A flooded outrunner motor turns a propeller at 6,000 rpm. One part has to tie magnet ring, shaft and propeller together. Measure from the bush flange at the motor's end (0), toward the propeller, in mm.

- Magnet ring: bore 20.8, outside 26, end face at 3.4; to be bonded.
- Shaft: seat 3.03 across, with a 4.5 head whose underside lies at 6.4.
- Propeller: hub floor at 6.4, two M2.5 screws on radius 6.5, opposite each other, reaching in 5.5; its cavity is 26.2 across.
- The bush flange, 7 across, bears thrust toward the motor.
- Thrust 25 N either way; peak torque 0.22 N m.
- Immersed in sea water.
- 16,000 a year.

Runout decides here, because the magnets turn close to the stator. I turn the cap from 6061 bar and cut the ring's spigot and the shaft's bore in one chucking, so that they share an axis.

The spigot is 20.76 mm across, which leaves a thin glue gap in the 20.8 mm ring. A flange 26 mm across and 3 mm thick stops the ring's end and stays inside the propeller's cavity. The shaft is pressed 0.03 mm tight into the 3 mm bore. Its head backs it up when the propeller pulls away from the motor. For thrust the other way the flat inner face runs on the bush flange, which lies 0.1 mm away.

Torque passes from ring to cap to propeller and never through the press fit. At 0.22 N m the two screws carry 0.22 / (2 × 0.0065) = 17 N each. Their threads run right through the 6.3 mm of metal. Anodising protects the open faces in the sea. In the bore and the threads the stainless shaft and screws scrape through it, so the shaft is pressed in with retaining compound and the screws are set with thread locker, which keep the water out.

The model, in build123d:

```python
"""Rotor cap. The brief's 0 lies at z = -35.6, and the propeller lies toward -z."""

import math
from build123d import *

BELL_FACE = -35.7
BELL_END = -42
PROP_SCREW_R = 6.5
SHAFT_D = 3
BELL = [(SHAFT_D / 2, BELL_FACE), (10.1, BELL_FACE), (10.38, BELL_FACE - 0.4), (10.38, -39), (13, -39), (13, BELL_END + 0.5), (12.5, BELL_END), (SHAFT_D / 2, BELL_END)]
COARSE = {2: 0.4, 2.5: 0.45, 3: 0.5, 4: 0.7, 5: 0.8}  # ISO 261


def slope(angle):
    return math.tan(math.radians(angle))


def polar(radius, angle, z=0):
    return Vector(radius * math.cos(math.radians(angle)), radius * math.sin(math.radians(angle)), z)


def outline(points, plane=Plane.XY):
    """A closed sketch through (u, v) points; a third number is the radius of the arc that leads there, clockwise if positive."""
    with BuildSketch(plane) as sketch:
        with BuildLine():
            for a, b in zip(points, [*points[1:], points[0]]):
                if len(b) == 3:
                    RadiusArc(a[:2], b[:2], b[2])
                else:
                    Line(a[:2], b)
        make_face()
    face = sketch.sketch.face()
    return face if face.normal_at().dot(plane.z_dir) > 0 else -face


def section(profile):
    """The half section of a round piece, to revolve about Z."""
    return outline(profile, Plane.XZ)


def band(r0, r1, z0, z1):
    return section([(r0, z0), (r1, z0), (r1, z1), (r0, z1)])


def bored(at, along, d, depth, **more):
    """A drilled hole, as a row of a piece's hole table."""
    return {"at": tuple(Vector(at)), "along": tuple(Vector(along)), "d": d, "depth": depth, **more}


def tapped(at, along, size, length, pitch=None):
    """A tapped hole, with room under the tap's tip."""
    step = pitch or COARSE[size]
    return bored(at, along, round(size - step, 2), round(length + 1.6 * step, 2), tap=size, tap_depth=length, **({"pitch": pitch} if pitch else {}))


def drills(table):
    """What the holes of a table take away."""
    cutters = []
    for row in table:
        r, depth = row.get("ream", row["d"]) / 2, row["depth"]
        mouth = [(r, -0.3)]
        if "tap" in row:
            mouth = [(row["tap"] / 2, -0.3), (row["tap"] / 2, row["tap_depth"]), (r, row["tap_depth"])]
        elif "countersink" in row:
            mouth = [(row["countersink"] / 2 + 0.3, -0.3), (r, row["countersink"] / 2 - r)]
        shape = section([(0, -0.3), *mouth, (r, depth), (0, depth + r / slope(59))])
        cutters.append(Plane(row["at"], z_dir=row["along"]).location * Solid.revolve(shape, 360, Axis.Z))
    return cutters


UP = (0, 0, 1)
PROP_SCREW_ANGLES = (90, 270)
BELL_HOLES = [tapped(polar(PROP_SCREW_R, angle, BELL_END), UP, 2.5, BELL_FACE - BELL_END + 1) for angle in PROP_SCREW_ANGLES]
profile = BELL
grooves = ()
holes = BELL_HOLES

with BuildPart() as piece:
    revolve(section(profile), Axis.Z)
    for groove in grooves:
        revolve(band(*groove), Axis.Z, mode=Mode.SUBTRACT)
    if holes:
        add(drills(holes), mode=Mode.SUBTRACT)

result = piece.part
```
